- Holds the screws of a touch screen in the back of a serving robot, behind a plastic shell that is too thin for lasting threads.
- Shell: flat, 3.3 mm ABS, with an opening of 180 x 130 mm; this part sits on its inside.
- Screen: 0.5 kg; its body of 174 x 124 mm passes through the opening. Four M4 screws at (±98, ±73) from the opening's centre.
- Technicians remove the screen often, since cables are plugged in behind it, and they can't hold a nut inside.
- Fingers press on the screen all day.
- Indoors, dry. 200 a year.

Nobody can reach behind the shell with a spanner, so the threads must be captive, in metal. I make a flat ring of 2 mm aluminium 5052 and press a self-clinching M4 nut into a 5.4 mm hole at each screw. The alloy is soft enough for such nuts. The ring is cemented to the shell, so it also stiffens the edge of the opening against fingers.

Outside it measures 210 x 160 mm. That leaves 7 mm from each screw's centre to the edge, and gives the cement a wide face. The inner opening is 182 x 132 mm, 1 mm clear of the shell's edge all round, so it never narrows the way for screen or plugs.

Laser cutting makes the whole outline, and it needs no bend. The ring weighs about 50 g.

CAD program (build123d, mm):

```python
"""Screen frame."""

from build123d import *

SCREEN_SIZE = (210, 160)
HATCH_SIZE = (300, 250)
PANEL_EDGE = 7
SCREEN_SCREWS, HATCH_SCREWS = ([(x * (size[0] / 2 - PANEL_EDGE), y * (size[1] / 2 - PANEL_EDGE)) for x in rows for y in rows if x or y] for size, rows in ((SCREEN_SIZE, (-1, 1)), (HATCH_SIZE, (-1, 0, 1))))
WINDOW_R = 6


def holes(d, points):
    """Round holes in the sketch in hand."""
    return [Pos(*p) * Face(Wire.make_circle(d / 2)) for p in points]


CLINCH = {4: (5.4, 7.9, 2), 6: (8.7, 11, 4)}  # shank, body, height of self-clinching nuts
NUT_FRAME_T = 2
size = SCREEN_SIZE
screws = SCREEN_SCREWS
screw_hole = CLINCH[4][0]
t = NUT_FRAME_T

with BuildPart() as rim:
    with BuildSketch():
        RectangleRounded(*size, PANEL_EDGE)
        RectangleRounded(*(v - 4 * PANEL_EDGE for v in size), WINDOW_R, mode=Mode.SUBTRACT)
        add(holes(screw_hole, screws), mode=Mode.SUBTRACT)
    extrude(amount=t)

result = rim.part
```
